One of these runs along each side of a wheeled test stand, at the bottom, and carries the frame on its castors. All frame members are 50 mm square. Measured from the rear end, posts stand on top at 25 and 995 mm, and two cross members butt against the inner face at 25 and 755 mm; each of those has four M6 threads in its end, on a 25 mm square. Castor plates 100 mm long sit underneath at 95, 920 and 1,710 mm, with M6 screws 25 mm apart across and 75 mm along. If the middle castor hangs over a dip, the front one pushes up with about 350 N. The screws must stay reachable once the frame stands. Twenty-four are needed a year.

The foremost castor plate ends at 1,710 + 50 = 1,760 mm, and that is the rail's length. I saw it from 50 mm slotted aluminium profile. The slots take M6 nuts at 25 mm pitch, so posts and castor plates need no drilling.

The cross members are held from inside the slots. Their screw heads sit behind the slot lips, and a key reaches them through 6 mm holes drilled right across the rail, four at each joint.

With the middle castor unloaded, the front one bends the rail over 715 mm to the front post: 350 N × 0.715 m = 250 N m. The section modulus is about 8.8 cm³, which gives 28 MPa. The front end then lifts about 3 mm, which a castor on an uneven floor can accept.

The part in FreeCAD (millimetres):

```python
"""Base rail. z runs from its front end, z = 0, to its rear end, z = 1760, from which the brief measures; x runs level across it."""

import FreeCAD as App
import Part
from FreeCAD import Vector

BOTH = (-1, 1)
X = Vector(1, 0, 0)
PROFILE, SLOT_PITCH, LIP, CORE_D, ACCESS_D = 50, 25, 2, 5, 6
HALF, SLOT = PROFILE / 2, SLOT_PITCH / 2
SLOT_FLANK = [(3.25, 0), (3.25, LIP), (7, LIP), (7, 3.5), (2.8, 8)]  # (half width, depth)
HOLLOW_ARM = [(8, 9.5), (8, 15.7), (3.3, 20.7), (3.3, 22.8)]  # (half width, distance from the middle)
CAGE_D, BASE_AHEAD = 1020, 740
REAR_Y = CAGE_D - HALF
UPRIGHT_Y = 265
LENGTH = BASE_AHEAD + CAGE_D


def yz(point):
    return point.real, point.imag


def corners(width, height):
    return [(a * width / 2, b * height / 2) for a in BOTH for b in BOTH]


def prism(points):
    """A polygon extruded over the length of the rail."""
    vectors = [Vector(x, y, 0) for x, y in points]
    return Part.Face(Part.makePolygon(vectors + vectors[:1])).extrude(Vector(0, 0, LENGTH))


def quarter_turns(points):
    return [[yz(complex(*p) * 1j ** k) for p in points] for k in range(4)]


QUAD = corners(SLOT_PITCH, SLOT_PITCH)


def profile_bar():
    slot = [(s * w, HALF - depth) for s in BOTH for w, depth in SLOT_FLANK[::-s]]
    arm = [(-s * w, reach) for s in BOTH for w, reach in HOLLOW_ARM[::-s]]
    bar = Part.makeBox(PROFILE, PROFILE, LENGTH, Vector(-HALF, -HALF, 0))
    bar = bar.makeFillet(1.5, [e for e in bar.Edges if abs(e.Length - LENGTH) < 1e-6])
    cutters = [prism(points) for s in BOTH for points in quarter_turns([(u + s * SLOT, v) for u, v in slot])]
    cutters.append(prism(sum(quarter_turns(arm), [])))
    cutters += [Part.makeCylinder(CORE_D / 2, LENGTH, Vector(u, v, 0)) for u, v in QUAD]
    return bar.cut(cutters)


def key_holes(*places):
    """Holes through which a key reaches the end screws of the rails that butt on at these places."""
    return [Part.makeCylinder(ACCESS_D / 2, PROFILE, Vector(-HALF, u, z + v), X) for z in places for u, v in QUAD]


result = profile_bar().cut(key_holes(BASE_AHEAD + UPRIGHT_Y, BASE_AHEAD + REAR_Y))
Part.show(result)
```
